In a sit-to-stand trainer, two equal plates join the swinging seat links to the foot of the backrest's column. The column can be set forward to shorten the seat.

Datum: the upper pivot; x forward, z up.

- Pivots for 12 mm pins at (0, 0) and (−52, −80). The pins do not turn in the plate.
- The column's foot is a block between the two plates. Two M8 screws a side clamp it, 35 mm apart and level at z = 37. Rearmost they stand at x = −112 and −77, and the block moves 60 mm forward from there. The screws' washers are 16 mm across.
- Between the block's face and the bush flanges of the links outside are 6.1 mm.
- Load: 250 N rearward on the backrest, 416 mm above the screws, shared by both plates.
- Carers reach in here, so no sharp edges.
- 600 a year.

Everything lies in one plane and only 6.1 mm are free, so this is a flat plate: 6 mm steel, laser cut, tumbled to break the edges, and zinc plated with a black passivation. Powder coat would add at least 0.06 mm a face and use up the 0.1 mm of play; zinc adds about 0.01 mm. As 6 mm sheet can run 0.2 mm over, it is gauged before cutting and may measure 6.05 mm at most, which makes 6.07 mm plated.

One long slot, 8.4 × 103 mm, gives both screws their 60 mm of travel, and its ends are the stops. It also carries the load. The moment per plate is 125 × 0.416 = 52 N m, or 1.5 kN up and down on screws 35 mm apart. They bear on the slot's edges with 1,500 / (8 × 6) = 31 MPa, so clamping only has to hold the column fore and aft.

The strip above the slot is the slender part. With 13.8 mm of depth, a screw at mid-slot bends it to about 1,500 × 95/8 / 190 = 94 MPa, which S235 takes.

The two pivot holes are reamed to 12 mm in a jig, because their distance must match that of the pivots at the links' other end. At least 7 mm of metal surrounds each, and the front edge runs straight between them.

The part in CadQuery (millimetres):

```python
"""Hip plate, about its upper pivot. Drawn flat: x forward, y up (the brief's z). The column's foot is clamped along its slot, which sets the seat's depth."""

import cadquery as cq

KNEE_X = 365
KNEE_Z = 436
LINK_L = 305
LINK_DROP = (-52, -80)
LINK_RISE = 26
HIP_X, HIP_Z = KNEE_X - LINK_L, KNEE_Z - LINK_RISE
SEAT_PLATE_T = 6
PIN_D = 12
HIP_SCREWS = [(x, 447) for x in (-52, -17)]
DEPTH_TRAVEL = 60  # the seat is 281 to 221 deep


def outline(*corners):
    """A plate through corners (x, y, radius)."""
    body = cq.Workplane("XY").polyline([c[:2] for c in corners]).close().extrude(SEAT_PLATE_T)
    for cx, cy, radius in corners:
        body = body.edges(cq.selectors.NearestToPointSelector((cx, cy, SEAT_PLATE_T / 2))).fillet(radius)
    return body


(rear, level), (front, _) = ((x - HIP_X, z - HIP_Z) for x, z in HIP_SCREWS)
front, (x, z) = front + DEPTH_TRAVEL, LINK_DROP
plate = outline((rear - 13, level + 18, 6), (rear - 13, level - 16, 10), (x - 16, -20, 30), (x - 13, z - 13, 12), (x + 8, z - 13, 12), (13, -5, 12), (13, 13, 12),
                (front + 13, 13, 4), (front + 13, level + 18, 6))
plate = (
    plate.faces(">Z").workplane(origin=(0, 0, 0))
    .pushPoints([(0, 0), LINK_DROP])
    .hole(PIN_D)
)
plate = (
    plate.faces(">Z").workplane(origin=(0, 0, 0))
    .pushPoints([((rear + front) / 2, level)])
    .slot2D(front - rear + 8, 8.4)
    .cutThruAll()
)

result = plate
```
